- Three of these carry a plate with two gear motors inside a manipulator's dry forearm, and set the gears' centre distance.
- The plate and the wrist housing face each other 30 mm apart. Both have 9 mm reamed holes, 4.5 mm deep, on a 36 mm radius.
- An M5 screw runs through each hole from the plate into the housing.
- A gear wheel turns between them, 25 mm in radius, on the centre of that circle. The forearm's wall is at 50 mm.
- One motor pulls the plate toward the housing with up to 2 kN: 670 N per post. The other twists it with 6 N m, and its pinion pushes it sideways with about 250 N.
- Dry, in air. Twelve a year.

The gears mesh properly only if the plate sits square and can't shift sideways. So each post has a spigot at both ends, 8.97 mm in diameter and 4 mm long, that fits the reamed holes; the screw only clamps. A plain spacer would leave the position to the screw's clearance.

The posts are turned from drawn 6061 bar, which holds the 30 mm between shoulders closely. At 14 mm in diameter they clear the wheel by 4 mm and the forearm's wall by 7 mm. A 5.5 mm bore passes the M5 screw and leaves 1.7 mm of wall in the spigots.

The load is small: 670 N on 130 mm² is 5 MPa, and the 6 N m twist puts about 56 N sideways on each post, beside some 80 N from the pinion. Chamfered spigots help all three enter together.

CAD program (CadQuery, mm):

```python
"""Motor post."""

import cadquery as cq

MOTOR_PLATE = 128
MOTOR_PLATE_T = 13
POST_R = 7
POST_PILOT_D = 9
POST_PILOT_L = 4
WRIST_BEARINGS = (171, 225)
CLEAR = {3: 3.4, 4: 4.5, 5: 5.5, 6: 6.6, 8: 9}


def post(r, length, pilot_d, pilot_l, bore):
    """A post that may have a spigot at each end."""
    body = cq.Workplane("XY").circle(r).extrude(length).edges("%CIRCLE").chamfer(0.5)
    if pilot_l:
        pilot = (
            cq.Workplane("XY", origin=(0, 0, -pilot_l))
            .circle(pilot_d / 2 - 0.015)
            .extrude(length + 2 * pilot_l)
            .edges("%CIRCLE")
            .chamfer(0.5)
        )
        body = body.union(pilot)
    return body.faces(">Z").workplane(origin=(0, 0, 0)).hole(bore)


WRIST_FLOOR = WRIST_BEARINGS[0]
MOTOR_POST = (POST_R, WRIST_FLOOR - MOTOR_PLATE - MOTOR_PLATE_T, POST_PILOT_D, POST_PILOT_L, CLEAR[5])

result = post(*MOTOR_POST)
```
